- Frames a touch screen at the front corner of a workshop machine.
- Datum: middle of the glass's front face, z toward the user.
- Glass: 70 × 122 × 1.1 mm, flush with the front and bonded in.
- Display module behind it: 64 × 105 mm, reaching z = −8.1. Its cable leaves rearward at (0, 30) and needs about 6 mm more.
- Rear: a flat plate, 2 mm thick, closes the case, with four 3.2 mm holes on 56 × 116 mm. The same four screws hold the case to the machine's bracket, 1.9 mm steel behind the plate.
- Room: screw heads on the machine's flank lie 44.5 mm to one side of the middle.
- Load: finger pressure, and hands that steady themselves on its ends.
- Dust and oily fingers.
- One per machine, 300 a year.

The glass sets the front: a recess 70.6 × 122.6 mm and 1.2 mm deep, so it sits flush with 0.1 mm beneath it for adhesive and 0.3 mm all round for tolerance. Behind it a 65 × 106 mm window passes the module and leaves a ledge 2.8 mm wide at the sides and 8.3 mm at the ends.

The case is 84 × 150 × 16 mm. Its half-width of 42 mm clears the screw heads, and the depth leaves almost 8 mm behind the module for the cable. Side walls are 3 mm. The ends are 12 mm thick, because hands rest there; each has a bevelled grip between two grooves.

Four columns in the rear pocket have 2.3 mm pilot holes, 9 mm deep, for thread-forming screws through the bracket and the back plate. The front edge is bevelled 5 mm.

Powder printing suits the mix of thick ends, thin sides and blind columns, which would sink or need coring in a mould.

The model, in build123d:

```python
"""Screen shell. Origin at the middle of the glass, z toward the user."""

from build123d import *

PILOT = 2.3  # for 2.9 thread-forming screws
CASE = (84, 150, 16)
CASE_BEVEL = 5
CASE_CORNER = 9
GLASS = (70, 122, 1.2)  # the last is the recess's depth, 0.1 more than the glass
GRIP_WIDE, GRIP_GROOVE, GRIP_BEVEL = 48, (3, 4), 8
CASE_SCREWS = (56, 116)
UP = (0, 0, 1)
DOWN = (0, 0, -1)
RIGHT = (1, 0, 0)
BACK = (0, 1, 0)
SIDES = (-1, 1)


def at(point, z_dir=UP, x_dir=None):
    return Plane(point, x_dir or (BACK if abs(z_dir[0]) > 0.9 else RIGHT), z_dir).location


def square(across, along=None):
    return [(sx * across / 2, sy * (along or across) / 2) for sx in SIDES for sy in SIDES]


def pair(x, y):
    return [(-x, y), (x, y)]


def bore(d, depth, places):
    """Flat-bottomed holes, each going down from its place."""
    add([place * Solid.make_cylinder(d / 2, depth, Plane.XY.offset(-depth)) for place in places], mode=Mode.SUBTRACT)


def case_plan(inset):
    with BuildSketch() as plan:
        Rectangle(CASE[0] - 2 * inset, CASE[1] - 2 * inset)
        chamfer(plan.vertices(), CASE_CORNER - inset)
    return plan.sketch


wide, long, deep = CASE
with BuildPart() as shell:
    extrude(Pos(0, 0, -deep) * case_plan(0), amount=deep - CASE_BEVEL)
    loft([Pos(0, 0, -CASE_BEVEL) * case_plan(0), case_plan(CASE_BEVEL)], ruled=True)
    with Locations(*square(GRIP_WIDE + GRIP_GROOVE[0], long)):  # a bevelled grip between two grooves at each end
        Box(GRIP_GROOVE[0], 2 * GRIP_GROOVE[1], 2 * deep, mode=Mode.SUBTRACT)
    with BuildSketch(Plane.YZ):
        with Locations(*pair(long / 2, 0)):
            RegularPolygon(GRIP_BEVEL, 4)
    extrude(amount=GRIP_WIDE / 2 + GRIP_GROOVE[0], both=True, mode=Mode.SUBTRACT)
    with BuildSketch():
        RectangleRounded(GLASS[0] + 0.6, GLASS[1] + 0.6, 2.3)
    extrude(amount=-GLASS[2], mode=Mode.SUBTRACT)
    with BuildSketch():
        Rectangle(GLASS[0] - 5, GLASS[1] - 16)
    extrude(amount=-deep, mode=Mode.SUBTRACT)
    with BuildSketch(Plane.XY.offset(-CASE_BEVEL)):
        RectangleRounded(wide - 6, GLASS[1] + 4, 6)
        with Locations(*square(CASE_SCREWS[0], CASE_SCREWS[1] + 6)):
            SlotOverall(14, 8, rotation=90, mode=Mode.SUBTRACT)
    extrude(amount=-deep, mode=Mode.SUBTRACT)
    bore(PILOT, 9, [at((x, y, -deep), DOWN) for x, y in square(*CASE_SCREWS)])

result = shell.part
```
